Each eyepiece tube of a pair of opera glasses, 21.45 mm outside, slides 12 mm in a guide that also clamps a bridge plate to the barrel; 4000 guides a year. Taking the plate's rear face as datum, the plate has a 24.1 mm hole 1 mm long, and the barrel ahead of it a 24.1 mm pilot 1 mm deep and an M24 × 0.5 thread to 5.3 mm, then a plain 24 mm bore to 8.5 mm that widens beyond; the plate's face is flat out to 27.5 mm, and a moving plate comes within 3.8 mm behind it. The tube's front end travels from 16.7 to 4.7 mm ahead of the datum, a push can tilt it with up to 1.6 N·m, and the guide must house a friction liner 2 mm wide and 1.5 mm thick, squeezed by a tenth.

Tilt of the tube tilts the picture, so the guide should be long and close. The 21.5 mm bore gives 0.05 mm of play over 10 mm, and 8.2 mm of tube is still inside when fully out. Bore, register and thread are turned in one chucking from C360 brass.

The liner needs a groove 24.25 mm wide, more than the whole M24 spigot, so it goes in the head. That makes the head 3.5 mm high, 0.3 mm short of the moving plate, and 27.5 mm across to cover the flat face. The spigot's 24.07 mm register centres plate and barrel with 0.03 mm of play. Ahead of it a relief clears the threading tool and still leaves 0.85 mm of wall.

A spanner would have no flats to hold on so low a head. Four notches, 1.5 mm wide, in its edge take a pin key instead. A 0.3 mm chamfer leads the tube in.

CAD program (CadQuery, mm):

```python
"""Guide collar."""

import cadquery as cq

EDGE_R = 1
MIDDLE_T = 1.5
RECESS = 0.5
PLAY = 0.05
PASS, SNUG = 0.1, 0.03  # a register's bore over the thread that passes through it; the register's play
PILOT = 0.7  # how far the register reaches through the bridge plate into the barrel
GLUE = 0.05
CHAMFER = 0.3
RELIEF, RELIEF_DEEP = 1, 0.4  # behind a thread
SLOT_W = 1.5
COLLAR_D, COLLAR_H, COLLAR_L, COLLAR_THREAD = 27.5, 3.5, 6.5, 24
NOTCHES = 4  # for the pin key that tightens a collar
GUIDE_D = 21.5
FELT_T, FELT_W, FELT_SQUEEZE = 1.5, 2, 0.15  # soft wool felt SAE F-7, 0.04 MPa at this squeeze: 2.5 N of drag on a tube
FELT_FROM = 0.8
COLLAR_REGISTER = MIDDLE_T - RECESS + PILOT
TUBE_D = GUIDE_D - PLAY
FELT_BORE = TUBE_D - 2 * FELT_SQUEEZE
FELT_GROOVE_D = FELT_BORE + 2 * (FELT_T + GLUE)


def spigot(thread, register, length, way):
    """From a flange at z = 0: the register that centres bridge plate and barrel, the relief and the thread, as (r, z)."""
    fit, root, top = (thread + PASS - SNUG) / 2, thread / 2 - RELIEF_DEEP, thread / 2
    points = [(fit, 0), (fit, register), (root, register), (root, register + RELIEF), (top, register + RELIEF), (top, length - RELIEF_DEEP), (root, length)]
    return [(r, way * z) for r, z in points]


bore, head = GUIDE_D / 2, COLLAR_D / 2
collar = (
    cq.Workplane("XZ")
    .polyline([
        (head - EDGE_R, COLLAR_H), (bore + CHAMFER, COLLAR_H), (bore, COLLAR_H - CHAMFER), (bore, -COLLAR_L),
        *spigot(COLLAR_THREAD, COLLAR_REGISTER, COLLAR_L, -1)[::-1], (head, 0), (head, COLLAR_H - EDGE_R),
    ])
    .radiusArc((head - EDGE_R, COLLAR_H), -EDGE_R)
    .close()
    .revolve(360, (0, 0, 0), (0, 1, 0))
)
felt_groove = cq.Workplane("XY", origin=(0, 0, FELT_FROM)).circle(FELT_GROOVE_D / 2).extrude(FELT_W)
notches = (
    cq.Workplane("XY")
    .polarArray(head, 180 / NOTCHES, 360, NOTCHES)
    .circle(SLOT_W / 2)
    .extrude(COLLAR_H)
)

result = collar.cut(felt_groove).cut(notches)
```
